The elbow turns in the upper arm's fork, 114 mm wide inside, and carries the forearm. Datum: axis 3 at mid-fork, x forward, z up.

- Right: a reducer 85 mm across, its back face 24 mm from the middle, twelve M4 on a 77 mm circle, 3 mm pin.
- Left: a bearing of 50 mm bore, 58 to 70 mm out. The harness, about 21 mm thick, passes through it.
- Left: an 8 × 28 mm stop pin at x 30.6, z −31.7, standing out to 63.5 mm. It takes 4.1 kN sideways.
- Front: the forearm's carrier plate at x 56, with M5 at y ±43.5, z −32.5 and 80. A motor hangs from it into the housing.
- Rear: a cover at x −50, with M4 at y ±43.5, z −37.5 and 79.5.
- Top: M6 eyebolts at x 28, y ±39.

Peak torque is 137 N m. Keep it light, since it rides at the arm's end. Output: 800 a year.

A light box with openings on four sides calls for a cored casting, so this is A356, sand-cast standing on its rear and milled from five sides. The walls are 5 mm.

The box is at most 109 mm wide, and at least 2 mm is left to each cheek of the fork. On the right a boss of 96 mm surrounds the reducer, with 5.5 mm of wall. Behind its seat, 7 mm of metal takes the M4 threads.

On the left the journal for the bearing is part of the casting. Its 40 mm bore passes the harness and still leaves 5 mm of wall. The stop pin has a boss of its own and is pressed 17 mm deep. The boss ends in a cone, to stay clear of the motor's plate.

The front has a milled register, so that the forearm's side loads go into the casting's edge and the four M5 only clamp. The rear stays fully open, for access to the motor and the cables.

The part in CadQuery (millimetres):

```python
"""Elbow housing."""

import math
import cadquery as cq

STOCK = 2.5  # on cast faces that are machined
LEAD_IN = 0.5
EDGE_BREAK = 0.4  # on the cut edges that a hand meets
SLIP = 0.03
PIN_TIGHT = 0.02
PIN_PLAY = 0.2  # of a pin that only clocks what a pilot centres
FLOAT = 0.5  # between a support bearing's inner ring and its shoulder
PITCH = {4: 0.7, 5: 0.8}


def polar(r, angle):
    return r * math.cos(math.radians(angle)), r * math.sin(math.radians(angle))


CUP_D, CUP_LENGTH, CUP_PCD, CUP_PIN = 85, 46, 77, 3
BEARING_BORE, BEARING_WIDTH = 50, 12  # 6910
MARK, MARK_DEPTH = 3, 1.5  # Two notches face each other across each seam; with the axis at zero, a gauge blade enters both.

CHEEK_IN = 57
J3_FACE = 70
JOURNAL_START = CHEEK_IN + 1
STOP_R = 44
STOP_ANGLE = -46
STOP_PIN = (8, 28)
STOP_GROOVE = (10, 7)
ELBOW_HALF, ELBOW_REAR, ELBOW_FRONT, ELBOW_CORNER, ELBOW_WALL = 55, -50, 56, 16, 5
ELBOW_ROWS = [(ELBOW_REAR - STOCK, -47, 89, 53), (0, -49, 93, 54.4), (30, -46.5, 92, 53.7), (ELBOW_FRONT + STOCK, -42, 89.5, 52.9)]
ELBOW_BOSS_R, ELBOW_BOSS_END, STOP_PIN_SEAT = 48, 17, 52.5
STOP_BOSS = [(0, 30), (4.5, 30), (8, 37), (8, 70), (0, 70)]
ELBOW_REAR_SCREWS = [(y, z) for y in (-43.5, 43.5) for z in (-37.5, 79.5)]
ELBOW_FRONT_SCREWS = [(y, z) for y in (-43.5, 43.5) for z in (-32.5, 80)]
EYES, EYE_SEAT = [(28, 39), (28, -39)], 90.5
REGISTER_DEPTH = 3
DRILL_POINT = 0.3

SEAT_3 = JOURNAL_START + BEARING_WIDTH
J3_SEAT = J3_FACE - CUP_LENGTH
STOP_PIN_AT, STOP_PIN_FOOT = polar(STOP_R, STOP_ANGLE), CHEEK_IN + STOP_GROOVE[1] - 0.5 - STOP_PIN[1]


def section(x, low, high, half, corner):
    """A rounded rectangle across the housing at x."""
    mid = corner * (1 - math.sqrt(0.5))
    return (
        cq.Workplane("YZ", origin=(x, 0, 0))
        .moveTo(corner - half, low)
        .lineTo(half - corner, low)
        .threePointArc((half - mid, low + mid), (half, low + corner))
        .lineTo(half, high - corner)
        .threePointArc((half - mid, high - mid), (half - corner, high))
        .lineTo(corner - half, high)
        .threePointArc((mid - half, high - mid), (-half, high - corner))
        .lineTo(-half, low + corner)
        .threePointArc((mid - half, low + mid), (corner - half, low))
        .close()
    )


def spun(profile, at=(0, 0)):
    """A profile of points (r, y), turned about the line along Y through at = (x, z)."""
    return (
        cq.Workplane("XY", origin=(at[0], 0, at[1]))
        .polyline(profile)
        .close()
        .revolve(360, (0, 0, 0), (0, 1, 0))
    )


def pilot_depth(screw):
    """How far the tap drill goes on below a blind thread."""
    return math.ceil(4 * PITCH[screw]) / 2 + 0.5


def tapped(body, plane, points, screw, depth):
    """Blind threads, with the tap drill's hole below them."""
    return (
        body.copyWorkplane(cq.Workplane(plane))
        .pushPoints(points)
        .hole(screw, depth)
        .pushPoints(points)
        .hole(screw - PITCH[screw], depth + pilot_depth(screw))
    )


def elbow_loft(rows, inset, corner):
    wires = [section(x, low + inset, high - inset, half - inset, corner).val() for x, low, high, half in rows]
    rear = cq.Solid.makeLoft(wires[:2], True)
    front = cq.Solid.makeLoft(wires[1:])
    return cq.Workplane(obj=rear).union(cq.Workplane(obj=front))


def elbow_skin():
    cast = BEARING_BORE / 2 + STOCK
    journal = (BEARING_BORE - SLIP) / 2
    shoulder = JOURNAL_START - FLOAT
    shoulder_r = cast + (SEAT_3 + STOCK - shoulder) / (SEAT_3 + STOCK - CHEEK_IN)
    boss = cq.Workplane("XZ", origin=(0, -20, 0)).circle(ELBOW_BOSS_R).extrude(ELBOW_HALF - 20)
    neck = spun([
        (0, 40), (cast + 4, 40), (cast + 4, CHEEK_IN - 1.5), (cast + 1, CHEEK_IN), (shoulder_r, shoulder),
        (journal, shoulder), (journal, SEAT_3 - LEAD_IN), (journal - LEAD_IN, SEAT_3), (0, SEAT_3),
    ])
    return elbow_loft(ELBOW_ROWS, 0, ELBOW_CORNER).union(boss).union(neck)


def elbow_room():
    rows = [(ELBOW_ROWS[0][0] - 0.5, *ELBOW_ROWS[0][1:]), *ELBOW_ROWS[1:3], (ELBOW_ROWS[3][0] + 0.5, *ELBOW_ROWS[3][1:])]
    boss = cq.Workplane("XZ", origin=(0, -ELBOW_BOSS_END, 0)).circle(ELBOW_BOSS_R - 0.5).extrude(70 - ELBOW_BOSS_END)
    return elbow_loft(rows, ELBOW_WALL, 30).cut(boss).cut(spun(STOP_BOSS, STOP_PIN_AT))


part = elbow_skin().cut(elbow_room())

# passage through the journal
passage = (
    spun([(0, 25), (24, 25), (24, 47), (20, 52), (20, 92), (0, 92)])
    .edges(cq.selectors.BoxSelector((-21, 51, -21), (21, 53, 21)))
    .fillet(3)
)
part = part.cut(passage)

# front: seat of the bulkhead, register, bulkhead screws
part = part.cut(cq.Workplane("YZ", origin=(ELBOW_FRONT, 0, 0)).rect(200, 300).extrude(10))
part = part.cut(section(ELBOW_FRONT, -38.5, 86, 49.5, 31.5).extrude(-REGISTER_DEPTH - 0.5))
part = tapped(part, cq.Plane((ELBOW_FRONT, 0, 0), (0, 1, 0), (1, 0, 0)), ELBOW_FRONT_SCREWS, 5, 12.5)

# rear: seat of the cover with its edge broken, cover screws
rear_edge = []
for back in (1.5, 0):
    inset = EDGE_BREAK - 0.1 - back
    rear_edge.append(section(ELBOW_REAR + back, -47 + inset, 89 - inset, 53 - inset, ELBOW_CORNER - inset).val())
rear_stock = (
    cq.Workplane("YZ", origin=(ELBOW_REAR + 1.5, 0, 0))
    .rect(200, 300)
    .extrude(-10)
    .cut(cq.Workplane(obj=cq.Solid.makeLoft(rear_edge, True)))
)
part = part.cut(rear_stock)
part = tapped(part, cq.Plane((ELBOW_REAR, 0, 0), (0, -1, 0), (-1, 0, 0)), ELBOW_REAR_SCREWS, 4, 8)

# drive side: seat of reducer 3, reducer bolts, reducer pin, zero mark
part = part.cut(spun([
    (0, -10), (31, -10), (31, -J3_SEAT), (CUP_D / 2, -J3_SEAT), (CUP_D / 2, LEAD_IN - ELBOW_HALF),
    (CUP_D / 2 + LEAD_IN, -ELBOW_HALF), (CUP_D / 2 + LEAD_IN, -ELBOW_HALF - 3), (0, -ELBOW_HALF - 3),
]))
part = (
    part.copyWorkplane(cq.Workplane("XZ", origin=(0, -J3_SEAT, 0)))
    .polarArray(CUP_PCD / 2, 15, 360, 12)
    .hole(4, J3_SEAT - ELBOW_BOSS_END + 1)
)
pin_d, pin_floor = CUP_PIN + PIN_PLAY, CUP_PIN + 0.5 - J3_SEAT
part = part.cut(spun(
    [(0, -J3_SEAT), (pin_d / 2, -J3_SEAT), (pin_d / 2, pin_floor), (0, pin_floor + DRILL_POINT * pin_d)],
    (CUP_PCD / 2, 0),
))
part = (
    part.copyWorkplane(cq.Workplane("XZ", origin=(0, -ELBOW_HALF, 0)))
    .center(-ELBOW_BOSS_R - 2.5, 0)
    .slot2D(9 + MARK, MARK)
    .cutBlind(-MARK_DEPTH)
)

# cable side: stop pin and its seat
pin_r = (STOP_PIN[0] - PIN_TIGHT) / 2
part = part.cut(spun([
    (0, STOP_PIN_FOOT - 1), (pin_r - 0.1, STOP_PIN_FOOT - 1), (pin_r - 0.1, STOP_PIN_FOOT), (pin_r, STOP_PIN_FOOT),
    (pin_r, STOP_PIN_SEAT - LEAD_IN), (pin_r + LEAD_IN, STOP_PIN_SEAT),
    (6, STOP_PIN_SEAT), (6, ELBOW_HALF + 3), (0, ELBOW_HALF + 3),
], STOP_PIN_AT))

# top: eyebolt seats, eyebolts
part = part.cut(cq.Workplane("XY", origin=(0, 0, EYE_SEAT)).pushPoints(EYES).circle(7.5).extrude(5))
part = (
    part.copyWorkplane(cq.Workplane("XY", origin=(0, 0, EYE_SEAT)))
    .pushPoints(EYES)
    .hole(6, 16)
)

result = part
```
